Close the underside and back of a travelling detector housing, behind a fixed steel beam that crosses beneath it. The datum is the lower rear edge of the housing's carrying plate. The beam's rear face lies 263 mm forward of it, and the beam's top is 28 mm below; the corner between them has a radius of 12 mm. Guide blocks under the plate run on a rail on the beam, and their rear sides lie 286 mm forward of the datum. Screw heads stand 8 mm down from the plate, 38 mm forward of the edge. A support arm leaves the housing to the rear, with its underside 40 mm above the datum. The side plates are 574 mm apart inside. Nothing loads the part but its weight and cleaning; a finger must not fit between it and the beam as the housing moves at 250 mm/s. 150 a year.

What is left to enclose here is shallow, so a simple tray does it: 2 mm aluminium 5052, 574 mm wide, laser-cut with two bends.

The floor's outer face lies 24 mm below the datum. That leaves 14 mm under the screw heads and keeps the floor 4 mm above the level of the beam's top. At the front a lip turns up 282 mm forward of the datum, 4 mm clear of the guide blocks. A shorter floor, with its lip 4 mm behind the plane of the beam's rear face, would not keep fingers out: the lip would stand wholly above the beam, and between its 5 mm bend and the beam's 12 mm corner a gap of √(21² + 21²) − 5 − 12 = 12.7 mm would stay open. So the floor runs 23 mm further forward. Its flat ends 282 − 5 = 277 mm forward of the datum and the flat of the beam's top begins at 263 + 12 = 275 mm, so they overlap, with 4 mm between them.

The rear wall stands just behind the plate, with 2 mm between them, and rises to 38 mm above the datum. It stops 2 mm short of the support arm, so the housing can be offered up from below after the arm is in place. That must come before the beam, which the floor overlaps by 282 − 263 = 19 mm; the beam then slides in from one end. Welds to the side plates hold the tray, and both upturned edges keep its floor flat.

The part in build123d (millimetres):

```python
"""Detector rear pan. y runs to the rear and z up; the datum, the carrying plate's lower rear edge, lies at y = 273, z = 835."""

import math
from build123d import *

X, Y, Z = Vector(1, 0, 0), Vector(0, 1, 0), Vector(0, 0, 1)
SHEET = 2
CARRIER_Z = (757, 807)                                      # the fixed beam's underside and top
BLOCK_REAR_Y = -13                                          # the guide blocks' rear sides
CARRIER_GAP = 4
HOUSING_X = 289
HOUSING_Y = (-405, 277)
DETECTOR_PLATE_Z = (835, 845)
DETECTOR_ARM_Z = (875, 895)


def wide(span):
    return abs(span[1] - span[0])


def both(half):
    return (-half, half)


def point(axis, level, uv):
    """A point on the plane across an axis; u, v are y, z across x; x, z across y; x, y across z."""
    return Vector({"x": (level, uv[0], uv[1]), "y": (uv[0], level, uv[1]), "z": (uv[0], uv[1], level)}[axis])


def across(axis, level):
    return Plane(point(axis, level, (0, 0)), **{"x": dict(x_dir=Y, z_dir=X), "y": dict(x_dir=X, z_dir=-Y), "z": dict(x_dir=X, z_dir=Z)}[axis])


def turns(corners, closed):
    """For each corner (u, v, radius): its point, the ways in and out, and its radius."""
    points = [Vector(c[0], c[1]) for c in corners]
    for k, p in enumerate(points):
        before, after = (p - points[k - 1]).normalized(), (points[(k + 1) % len(points)] - p).normalized()
        if not closed:
            before, after = (after, after) if k == 0 else (before, before) if k == len(points) - 1 else (before, after)
        yield p, before, after, corners[k][2] if len(corners[k]) > 2 else 0


def inset(corners, by, closed=True):
    """The same outline, moved inward; an open path moves to its left."""
    if closed and sum(a[0] * b[1] - a[1] * b[0] for a, b in zip(corners, corners[1:] + corners[:1])) < 0:
        by = -by
    moved = []
    for p, before, after, radius in turns(corners, closed):
        q = p + (Z.cross(before) + Z.cross(after)) * (by / (1 + before.dot(after)))
        moved.append((q.X, q.Y, max(radius - by * math.copysign(1, before.cross(after).Z), 0) if radius else 0))
    return moved


def outline(corners):
    """A face from corners (u, v) or (u, v, radius)."""
    bends = []
    for p, before, after, radius in turns(corners, True):
        half = math.acos(max(min(before.dot(after), 1), -1)) / 2
        reach = radius * math.tan(half)
        bends.append((p - before * reach, p + (after - before).normalized() * radius * (1 / math.cos(half) - 1), p + after * reach) if reach > 1e-6 else (p,))
    edges = []
    for bend, following in zip(bends, bends[1:] + bends[:1]):
        if len(bend) == 3:
            edges.append(Edge.make_three_point_arc(*bend))
        if (following[0] - bend[-1]).length > 1e-5:
            edges.append(Edge.make_line(bend[-1], following[0]))
    return Face(Wire(edges))


def pad(axis, span, shape, mode=Mode.ADD):
    """Extrudes an outline along an axis, over a span."""
    face = across(axis, span[0]) * (outline(shape) if isinstance(shape, list) else shape)
    extrude(face, wide(span), dir=point(axis, math.copysign(1, span[1] - span[0]), (0, 0)), mode=mode)


def folded(axis, span, path, thickness=SHEET):
    """Bent sheet: one face follows the path, and the metal lies to its left."""
    pad(axis, span, [*path, *inset(path, thickness, False)[::-1]])


LIP_Y, TUNNEL_TOP_Z, REAR_PAN_Z = BLOCK_REAR_Y + CARRIER_GAP, DETECTOR_PLATE_Z[0] - 2, CARRIER_Z[1] + CARRIER_GAP  # the lip's outer face, over the flat of the beam's top; the lip's top; the floor's outer face
REAR_PAN_PATH = [(LIP_Y, TUNNEL_TOP_Z), (LIP_Y, REAR_PAN_Z, 5), (HOUSING_Y[1], REAR_PAN_Z, 5), (HOUSING_Y[1], DETECTOR_ARM_Z[0] - 2)]

with BuildPart() as part:
    folded("x", both(HOUSING_X - SHEET), REAR_PAN_PATH)

result = part.part
```
